Under the left rail of an engraver, a plate closes the carriage and takes the pull of the drive belt. Zero is the middle of its four wheels; x right, y to the rear.

The M5 wheel axles stand at x −20.25 (fixed) and x 20.25 (eccentrics, 7.1 mm spigot 0.5 mm rearward), y ±27. The belt, 6 mm wide, runs along y at x 0. Both its ends come down through the plate at the centre, teeth in teeth, 2 mm thick together. A ferrule of 4.4 x 9 mm is crimped on below, the 9 mm across the belt. A belt guide presses in with two 3 mm pins at y ±9. Pull: 39 N.

The carriage travels 453 mm between a stop screw at the front (x 0) and a leg at the rear (x −10 to 30); their faces are 573 mm apart. This plate has to meet both, and press a front switch that spans x 5 to 18. Quantity: 3,000 a year.

Everything lies in one plane, so this is a flat 3 mm plate of 5052-H32, laser cut, deburred and anodised.

The stops are 573 mm apart and the travel is 453 mm, which leaves 120 mm for the plate. Two tabs therefore reach 60 mm to the front and rear. They run from x −4 to 18, so the front one meets the stop screw and covers the whole switch; the rear one meets the leg.

The belt's slot is 3 x 7 mm: the doubled belt passes freely, and the ferrule overlaps the slot by 1 mm at each end and 0.7 mm at each side. The guide's pin holes lie in line with it, before and behind.

The fixed axles get 5.2 mm holes and the eccentrics 7.3 mm. A lobe of 11 mm radius round each axle leaves nearly 7 mm of metal beside the larger holes, and the plate is waisted between them.

CAD program (build123d, mm):

```python
"""Left lower plate. Its long tabs work the Y switch and end the travel."""

import math
from collections import namedtuple
from build123d import *

Z = Vector(0, 0, 1)
PITCH = {1.6: 0.35, 2: 0.4, 2.5: 0.45, 3: 0.5, 4: 0.7, 5: 0.8, 8: 1.25}  # ISO metric coarse
Bore = namedtuple("Bore", "kind d at way depth lead")


def bores(kind, d, way, depth, *points, lead=0):
    return [Bore(kind, d, Vector(p), way, depth, lead) for p in points]


FIELD, OVERRUN = 450, 1.5  # beyond each end of the field lies the room for a home switch and its pull-off
TRAVEL = FIELD + 2 * OVERRUN
Y_HOME = 97
CELL = 20
SLOT_MOUTH = 9.4
DEPTH = 630
BELT_SLOT = (3, 7)
WHEEL_D = 24
WHEEL_RIM = 6
WHEEL_PRELOAD = 0.05  # the eccentrics squeeze each tyre into its slot
WHEEL_OFF = CELL / 2 + WHEEL_D / 2 - (SLOT_MOUTH - WHEEL_RIM) / 2 - WHEEL_PRELOAD  # axle from the core's middle
PLATE_T = 3
BELT_PIN_D = 3
BELT_PIN_X = 9
ECCENTRIC = 0.5
SPIGOT_D = 7.1
Y_WHEEL_Y, LOBE_R, WAIST, PLATE_END, PLATE_BLEND = 27, 11, 26, 36.5, 4
TAB_REACH = DEPTH - CELL - Y_HOME - TRAVEL


def axle_holes(side):
    """The inner wheels stand on eccentric spacers."""
    return (bores("cut", 5.2, Z, PLATE_T, *[(side * WHEEL_OFF, s * Y_WHEEL_Y, PLATE_T) for s in (-1, 1)])
            + bores("cut", SPIGOT_D + 0.2, Z, PLATE_T, *[(-side * WHEEL_OFF, s * Y_WHEEL_Y + ECCENTRIC, PLATE_T) for s in (-1, 1)]))


LEFT_LOWER_HOLES = axle_holes(-1)
CUT = Mode.SUBTRACT


def patch(u, v, r=0, mode=Mode.ADD):
    """A rectangle between two values on each axis of the sketch."""
    with Locations((sum(u) / 2, sum(v) / 2)):
        sides = abs(u[1] - u[0]), abs(v[1] - v[0])
        RectangleRounded(*sides, r, mode=mode) if r else Rectangle(*sides, mode=mode)


def sharp(sketch, inside):
    """The sketch's outline corners that point inward, or outward."""
    face, found = sketch.faces()[0], []
    for v in face.outer_wire().vertices():
        around = sum(face.is_inside((v.X + 0.2 * math.cos(k * math.pi / 12 + 0.1), v.Y + 0.2 * math.sin(k * math.pi / 12 + 0.1), 0)) for k in range(24))
        if around > 13 if inside else around < 11:
            found.append(v)
    return found


def tap_drill(d):
    return round(d - PITCH[d] + 0.01, 1) if d > 2.5 else round(d - PITCH[d], 2)


def pilot_drill(d):
    """The drill that goes before a reamer."""
    return round(d - 0.2, 1)


def drill_depth(hole):
    """How far the full diameter of the drill goes in a blind hole."""
    return hole.depth + (2 * PITCH[hole.d] if hole.kind == "blind tap" else 0.6 if hole.kind == "blind ream" else 0)


def make_holes(holes):
    tools = []
    for h in holes:
        plane = Plane(h.at, z_dir=-h.way)
        tools.append(Solid.make_cylinder(h.d / 2, h.depth, plane))
        if h.lead:
            tools.append(Solid.make_cone(h.d / 2 + h.lead, h.d / 2 - h.lead, 2 * h.lead, plane))
        if h.kind.startswith("blind"):
            r = (tap_drill(h.d) if h.kind == "blind tap" else pilot_drill(h.d) if h.kind == "blind ream" else h.d) / 2
            tools += [Solid.make_cylinder(r, drill_depth(h), plane), Solid.make_cone(r, 0, r / math.tan(math.radians(59)), plane.offset(drill_depth(h)))]
    for tool in tools:
        add(tool, mode=CUT)


def carriage_outline(*tabs, lobes=(-1, 1)):
    """A lobe round each axle, on a waisted plate; tabs: further rectangles."""
    with BuildSketch() as plan:
        patch((-WAIST, WAIST), (-Y_WHEEL_Y, Y_WHEEL_Y))
        patch((-WHEEL_OFF, WHEEL_OFF), (-PLATE_END, PLATE_END))
        with Locations(*[(u * WHEEL_OFF, v * Y_WHEEL_Y) for u in lobes for v in (-1, 1)]):
            Circle(LOBE_R)
        fillet(sharp(plan, True), PLATE_BLEND)
        for tab in tabs:
            patch(*tab)
    return plan.sketch


plan = carriage_outline(((-4, 18), (-TAB_REACH, TAB_REACH), 1.5))
holes = LEFT_LOWER_HOLES
belt_slot = Rot(0, 0, 90)

with BuildPart() as part:
    extrude(plan, PLATE_T)
    if belt_slot:
        with BuildSketch():
            with Locations(belt_slot):
                RectangleRounded(*BELT_SLOT, 0.4)
                with GridLocations(2 * BELT_PIN_X, 1, 2, 1):
                    Circle(BELT_PIN_D / 2)
        extrude(amount=PLATE_T, mode=CUT)
    make_holes(holes)

result = part.part
```
